Two 5 L bottles of cleaning liquid, about 55 N each, need a place halfway up a laboratory cabinet, next to a tank of molten wax. Measure from the floor at the middle of the cabinet's front, y to the rear.

The bottles are 180 x 134 mm in plan, centred at x 227, y 115 and 252, with their bottoms at z = 400. The operator slides them out forwards. To the left, the tank's lagging ends at x = 126.5; the bottles should be shielded from its warmth. To the right, the cabinet wall is at x = 353.5. Above is a steel shelf with its underside at z = 743, through which two 4.2 mm tapping screws come down at x 148, y 100 and 290. Behind is a wall at y = 350 with M4 studs at x 160 and 300, z 383. Build quantity is 400 a year.

The bottles need a floor, and the warm tank calls for a wall, so one bent sheet does both: 2 mm galvanised steel, laser cut.

The wall hangs at x = 130, 3.5 mm clear of the lagging, from a 30 mm flange under the shelf above, with pilot holes for the two screws. At its foot it turns into the floor, which ends on the right in a 25 mm upstand. Between wall and upstand there are 188 mm for a 180 mm bottle, so it slides freely but cannot wander off sideways.

At the back a 30 mm flange turns down against the rear wall. Its holes are 6 mm for M4 studs, so that the top screws and the studs need not agree exactly. A bare M4 nut does not hold here: its bearing face may be only 5.9 mm across, less than the hole. So each nut goes on over a large M4 washer, 12 mm across and 1 mm thick, which still covers the hole when the stud sits 1 mm off centre. The model does not have these washers yet. This second support keeps the floor from hanging on the left wall alone. The front edge turns down 18 mm: it stiffens the floor and leaves no lip in the way of a bottle.

CAD program (build123d, mm):

```python
"""Flush shelf. Hangs beside the wax tank and shields the two flush bottles from it."""

from itertools import pairwise
from build123d import *

UP = (0, 0, 1)
FORE = (0, -1, 0)
CUT = Mode.SUBTRACT


def at(x, y, z, way=UP):
    """The place of a fastener whose head looks along way."""
    return Plane((x, y, z), z_dir=way).location


T = 1.5
THICK = 2
LIP = 30
PILOT = 3.3
SHELF, BULKHEAD = 745, 350
TANK_X = -95
TANK_HALF = 210
FLUSH_X, FLUSH_Z = 130, 400
HANGER_SCREWS = [at(x, y, SHELF) for x in (TANK_X - TANK_HALF + 17, TANK_X + TANK_HALF - 17, FLUSH_X + 18) for y in (100, 290)]
FLUSH_STUDS = [at(x, BULKHEAD + T, FLUSH_Z - 17, FORE) for x in (160, 300)]


def rod(d, z0, z1, places=((0, 0),), mode=Mode.ADD):
    with Locations(*places), Locations((0, 0, (z0 + z1) / 2)):
        Cylinder(d / 2, abs(z1 - z0), mode=mode)


def holes(places, d, depth=12):
    rod(d, 1, -depth, places, CUT)


def plan(points):
    """A polygon; a third number rounds that corner."""
    with BuildSketch() as sketch:
        Polygon(*[p[:2] for p in points], align=None)
        for x, y, radius in [p for p in points if len(p) == 3]:
            fillet(sketch.vertices().sort_by_distance((x, y, 0))[0], radius)
    return sketch.sketch


def fold(plane, points, start, end, t=T):
    """Sheet bent along points in plane, with its metal on their left, from start to end across it."""
    line = [Vector(p) for p in points]
    ways = [(b - a).normalized() for a, b in pairwise(line)]
    left = [Vector(-w.Y, w.X) for w in ways]
    other = [p + (a + b) * t / (1 + a.dot(b)) for p, a, b in zip(line, left[:1] + left, left + left[-1:])]
    radii = [(), *[(2 * t,) if a.cross(b).Z > 0 else (t,) for a, b in pairwise(ways)], ()]
    outline = [(p.X, p.Y, *r) for p, r in zip(line, radii)] + [(p.X, p.Y, *[3 * t - v for v in r]) for p, r in zip(other, radii)][::-1]
    across = plane.z_dir * sum(plane.z_dir)
    add(Solid.extrude((Pos(across * start) * (plane * plan(outline))).face(), across * (end - start)))


x, low, top = FLUSH_X, FLUSH_Z - THICK, SHELF - THICK
with BuildPart() as part:
    fold(Plane.XZ, [(x + LIP, top), (x, top), (x, low), (322, low), (322, FLUSH_Z + 25)], 70, 318, THICK)
    fold(Plane.YZ, [(BULKHEAD, FLUSH_Z - LIP), (BULKHEAD, FLUSH_Z), (42, FLUSH_Z), (42, FLUSH_Z - 18)], x + 5, 317, THICK)
    rod(6, 0, 12, FLUSH_STUDS, CUT)     # wider than a nut's bearing face: a large M4 washer, 12 across, goes under each nut
    holes(HANGER_SCREWS, PILOT)

result = part.part
```
